Four lift-out shelves divide a -80 °C sample freezer into five levels. Design the shelf; we need 12,000 a year.

It carries five racks, each 140 mm wide, 560 mm long and 220 mm high. Size it for 540 N, spread evenly. Shelves repeat every 250 mm in height, and a rack must pass between them.

Datum is the chamber's centre line and front plane. The chamber is 685 mm deep, with 15 mm radii in the rear corners. Slotted rails on the side walls leave 744 mm between their faces. Four clips hang in the rails, 70 and 620 mm back on each side. Each clip is an upright plate 1.5 mm thick with a level top edge, which runs from the rail to 350 mm off centre.

The shelf rests on the clips and must not slide off them. Staff in thick gloves lift it out without tools and wipe it with 70% ethanol.

Racks scrape and ethanol wets this shelf, so it is bare 304 stainless with no coating to wear. It is laser-cut and folded from 1.2 mm sheet, 742 mm wide, which leaves 1 mm to the rail on each side, and 645 mm deep.

All four edges turn down 18 mm. With a 250 mm pitch that leaves 232 mm for a 220 mm rack. The front and rear edges also return 9 mm inward, because they span the full width. Each carries half the load: 270 × 742 / 8 = 25 N·m, or about 100 MPa counting 30 mm of deck.

The side edges have notches 6 mm deep that drop over the clips. They hold the shelf against sliding, yet a 6 mm lift frees it. They are 4 mm wide for a 1.5 mm clip and flare to 8 mm at the mouth, so they are easy to find with gloves on.

The notches are the weakest places. There 135 N × 47 mm = 6.3 N·m acts on the 12 mm of edge left, giving about 135 MPa against 205 MPa yield.

Left sharp, the cut edges can cut a glove or a hand that wipes the shelf, and one of them, on the front return, lies where fingers hook under to lift. All cut edges are therefore broken by 0.2 mm on both faces before the sheet is folded.

The model, in CadQuery:

```python
"""Shelf, drawn upside down: the deck's top face lies on z = 0 and the flanges rise from it.

The origin is on the chamber's centre line, SHELF_Y behind its front plane.
"""

import cadquery as cq

SHELF_W = 742
SHELF_D = 645
SHELF_H = 18
SHELF_Y = 345
NOTCH_W, NOTCH_H, SHELF_LIFT = 4, 6, 5  # notches in the shelf's sides sit over the clips; their mouths are flared
PILASTER_Y = (70, 620)
COVER_T = 1.2
RETURN = 9  # front and back flanges return inward
EDGE_BREAK = 0.2  # on both faces, along every cut edge

BEND = 2 * COVER_T  # outside bend radius; the inside radius is COVER_T
FLAT_W = SHELF_W - 2 * BEND
FLAT_D = SHELF_D - 2 * BEND
UP = (True, True, False)


def break_edges(sheet):
    """Break a sheet's cut edges on both faces; its cut faces are only COVER_T wide."""
    cut_faces = [
        face
        for face in sheet.faces("%PLANE").vals()
        if 2 * face.Area() < COVER_T * sum(edge.Length() for edge in face.Edges())
    ]
    edges = [
        edge
        for face in cut_faces
        for edge in face.Edges()
        if edge.Length() > 1.1 * COVER_T  # not those across the thickness
    ]
    return sheet.newObject(edges).chamfer(EDGE_BREAK)

# Floor with the front and back flanges and their returns
front_back = (
    cq.Workplane("XY")
    .box(FLAT_W, SHELF_D, SHELF_H, centered=UP)
    .edges("|X")
    .fillet(BEND)
)
inside = (
    cq.Workplane("XY", origin=(0, 0, COVER_T))
    .box(FLAT_W, SHELF_D - 2 * COVER_T, SHELF_H - 2 * COVER_T, centered=UP)
    .edges("|X")
    .fillet(COVER_T)
)
opening = cq.Workplane("XY", origin=(0, 0, SHELF_H / 2)).box(
    FLAT_W, SHELF_D - 2 * RETURN, SHELF_H, centered=UP
)
front_back = front_back.cut(inside).cut(opening)

# Floor with the plain side flanges
sides = (
    cq.Workplane("XY")
    .box(SHELF_W, FLAT_D, SHELF_H, centered=UP)
    .edges("|Y and <Z")
    .fillet(BEND)
)
inside = (
    cq.Workplane("XY", origin=(0, 0, COVER_T))
    .box(SHELF_W - 2 * COVER_T, FLAT_D, SHELF_H, centered=UP)
    .edges("|Y and <Z")
    .fillet(COVER_T)
)
sides = sides.cut(inside)

half = [(NOTCH_W / 2, 0), (NOTCH_W / 2, SHELF_LIFT), (NOTCH_W, NOTCH_H)]
for y in PILASTER_Y:
    notch = (
        cq.Workplane("YZ", origin=(0, y - SHELF_Y, SHELF_H - NOTCH_H))
        .polyline(half + [(-u, v) for u, v in half[::-1]])
        .close()
        .extrude(SHELF_W, both=True)
    )
    sides = sides.cut(notch)

result = break_edges(front_back).union(break_edges(sides))
```
